A vibrating bowl stands on three spring packs of two leaves each; this is the leaf. The packs sit 72 from the bowl's axis. The leaves lean 20° from upright, with their width pointing at the axis, so the bowl rises as it twists.

Each end is clamped between flat seats that are 18 long, with 41.5 left free between them. Two M6 screws pass through the middle of each seat, 12 apart across the leaf. Toward the bowl's axis, a wall stands 15 from the leaf's centreline.

The bowl twists 0.2° each way, 100 times a second, for two shifts a day. The base under the packs floats on rubber and has twice the bowl's inertia, so it swings back by 0.1°. For the drive to be in tune, all six leaves with the give of their clamps should make about 6,760 N m per radian. Leaves must be easy to exchange, since that is how we tune. The air is dry, and nothing is oiled. Quantity: 1,200 a year.

At 100 Hz a day's work is 100 x 3600 x 16 = 5.8 million swings, so the leaf has to stay below its fatigue limit for good. That calls for tempered spring steel.

Between bowl and base the leaves see 0.3°, or 0.0052 rad. That moves one end 72 x 0.0052 / cos 20° = 0.40 mm across the leaf, measured from the other end. At 1 mm thick, flat bending gives 3 x 206,000 x 1 x 0.40 / 41.5² = 144 MPa. Edgewise bending and twist come on top. I estimate 250 to 280 in all, still to be tested, against a limit near 450. One leaf as stiff in flat bending as two would be 1.26 thick and bend at 26% more stress.

The width of 26 clears the wall by 2. The leaf is 77.5 long, so it fills both seats. Its 6.6 holes lie 29.75 from the middle, which leaves 5.7 of clamped steel between each hole and the part that bends.

The leaves are laser-cut along the strip's grain, tumbled so that no crack starts at a cut edge, and blackened.

The model, in FreeCAD:

```python
"""Leaf spring."""

import FreeCAD as App
import Part
from FreeCAD import Vector

SIDES = (-1, 1)

CLEAR = {3: 3.4, 4: 4.5, 5: 5.5, 6: 6.6, 8: 9, 10: 11, 12: 13.5}
LEAF_W = 26
LEAF_T = 1
LEAF_FREE = 41.5
LEAF_GRIP = 18
LEAF_HOLE_X, LEAF_HOLE = 6, (LEAF_FREE + LEAF_GRIP) / 2
SPRING_BOLT = 6, 20  # class 12.9 at 15 N m, on dry leaves: the clamp holds 50 N m, over twice what the twist puts on it

length = LEAF_FREE + 2 * LEAF_GRIP
thickness = LEAF_T
holes = (-LEAF_HOLE, LEAF_HOLE)

strip = Part.makeBox(LEAF_W, length, thickness, Vector(-LEAF_W / 2, -length / 2, 0))
corners = [e for e in strip.Edges if e.BoundBox.ZLength > thickness / 2]
strip = strip.makeFillet(1.5, corners)

drills = [
    Part.makeCylinder(CLEAR[SPRING_BOLT[0]] / 2, thickness, Vector(s * LEAF_HOLE_X, y, 0))
    for y in holes
    for s in SIDES
]
strip = strip.cut(drills)

result = strip
Part.show(result)
```
